A folded sheet cover shields a measuring scale on the side of a milling machine's knee. Its front end is open, and chips get in. Close it.

Seen from the end, the cover is an upside-down L, 1.21 mm thick with an inside bend radius of 1.21 mm. Its upright leaf hangs with the inner face 37.4 mm from the knee's machined side. That side stops 50 mm short of the cover's open end. From there on the knee is as cast, about 3.4 mm further in, and at the open end its sloping underside lies some 27 mm above the leaf's lower edge. The underside of the cover's roof is 39.4 mm above the leaf's lower edge. The leaf has a 4.5 mm hole, 5 mm from the open end and 16 mm above the lower edge. The scale stops 56 mm short of the end, so there is room inside.

Nothing loads the piece except splashed coolant and the odd knock. One per machine, 200 a year.

The opening is about 39 x 41 mm and one hole is there to hold whatever fills it. A folded sheet end would need a flange and a nut inside. A solid block needs neither: 10 mm of 6061 aluminium takes an M4 thread in its edge, with 3 mm of metal on each side of the hole.

The block fills the section from the lower edge to the roof, 39.4 mm. With its top edge against the roof it cannot turn on its single screw. The knee beside it is as cast and lies further in than the machined side: a block that ended 1 mm short of that side's plane would be 36.4 mm deep and leave a slot of about 4.4 mm, and chips would still get through. So it is 39 mm deep and reaches 1.6 mm past the plane. That leaves just under 2 mm to the rough casting, so it doesn't hold the cover off its seat. The cover's roof ends at the machined side's plane, so along its last 50 mm a slot of about 3.3 mm stays open to the casting; a bead of silicone fills it once the cover and the block are on, and runs on down the gap behind the block. Below the knee's edge nothing stands behind the block, and the cover stays open there, as it is along its underside.

Its four corners have a 2 mm radius, which clears the 1.21 mm bend in the cover's corner. It is milled from flat bar, tapped 14 mm deep in a jig, and painted black.

The model, in FreeCAD:

```python
"""Cover cap. The origin is the mouth of the screw's hole, in the face that meets the leaf; x points to the cover's open end, y up, z away from the knee."""

import FreeCAD as App
import Part
from FreeCAD import Vector

COVER_T = 1.21
COVER_ROOF, CROSS_COVER, COVER_CAP_T = 23, ((-190, 235), 38, -17), 10  # the cross scale's cover: its ends, depth and skirt; a cap shuts its front end
COVER_CAP_REACH = 1.6  # how far the cap goes past the plane of the knee's machined side, toward the casting

COVER_CAP = Vector(CROSS_COVER[0][1] - COVER_CAP_T / 2, CROSS_COVER[2] + 16, CROSS_COVER[1] - COVER_T / 2)


def make_cover_cap():
    _, y, deep = COVER_CAP
    low, high = CROSS_COVER[2] - y, COVER_ROOF - COVER_T / 2 - y
    cap = Part.makeBox(COVER_CAP_T, high - low, deep + COVER_CAP_REACH, Vector(-COVER_CAP_T / 2, low, -deep - COVER_CAP_REACH))
    cap = cap.makeFillet(2, [e for e in cap.Edges if e.BoundBox.XLength > COVER_CAP_T / 2])
    return cap.cut(Part.makeCylinder(4 / 2, 14, Vector(0, 0, -14)))


result = make_cover_cap()
Part.show(result)
```
